- Sets the air gap between a magnetic encoder's read head and its turning ring, inside a robot joint. The gap must be 0.5 mm, within 0.05.
- The head is a small circuit board, 12 x 13 mm. Two M2 screws hold it, 8.5 mm from its inner end and 4 mm either side of its centreline.
- It is screwed to the underside of an aluminium plate, in a pocket 13.2 x 14.2 mm and 0.5 mm deep, with corners of 1.6 mm radius. The ring turns below.
- With the head's back level with the pocket's mouth, the gap is nominally right. Stacked tolerances move the ring by up to 0.4 mm either way; its depth is measured on each joint.
- Dry and warm; no load but the screws.
- 12,000 joints a year.

The ring's depth is measured on each joint, so the gap can be set by choosing a thickness, with no adjusting screw in a cramped place. The nominal piece is 0.5 mm and fills the pocket's depth. Grades from 0.1 to 0.9 mm cover the 0.4 mm each way, but their steps of 0.1 alone would leave an error of up to 0.05. That can use up the whole tolerance and leaves nothing for errors in the measured depth, the film or the pocket, so the gap could miss its limit. An extra piece of 0.05 mm film, laid under a grade where the depth falls between two, therefore halves the steps to 0.05. The error is then 0.025 at most, which leaves 0.025 for the rest, so the ring's depth, the pocket's depth and the shim's thickness must all be measured closely.

It has the head's own outline, 12 x 13 mm, so the board is supported over its whole area and doesn't bend when the screws are drawn up. Two 2.2 mm holes pass the M2 screws. The corners stay square: with 0.6 mm of play all round, they still clear the pocket's 1.6 mm radius.

PET film comes in even, thin gauges, insulates the board from the aluminium, and doesn't creep much under small screws. One die cuts every grade and the extra piece.

The part in CadQuery (millimetres):

```python
"""Head shim. Picked from 0.1 to 0.9, in steps of 0.05, by the ring's measured depth below the seat of the plate's underside.
The origin lies over the ring's rim, 4 from the shim's inner end; X points outward."""

import cadquery as cq

HEAD_W = 13
HEAD_L = 12
HEAD_LAP = 4
HEAD_HOLE, HEAD_HOLES = 2.2, ((4.5, -4), (4.5, 4))
HEAD_SHIM = 0.5
HALF_STEP = 0.05  # extra piece, laid under a grade for the steps between


def head_shim(thickness):
    return (
        cq.Workplane("XY")
        .center(HEAD_L / 2 - HEAD_LAP, 0)
        .rect(HEAD_L, HEAD_W)
        .extrude(thickness)
        .cut(
            cq.Workplane("XY")
            .pushPoints(HEAD_HOLES)
            .circle(HEAD_HOLE / 2)
            .extrude(thickness)
        )
    )


extra_piece = head_shim(HALF_STEP)  # left out of the nominal joint
result = head_shim(HEAD_SHIM)
```
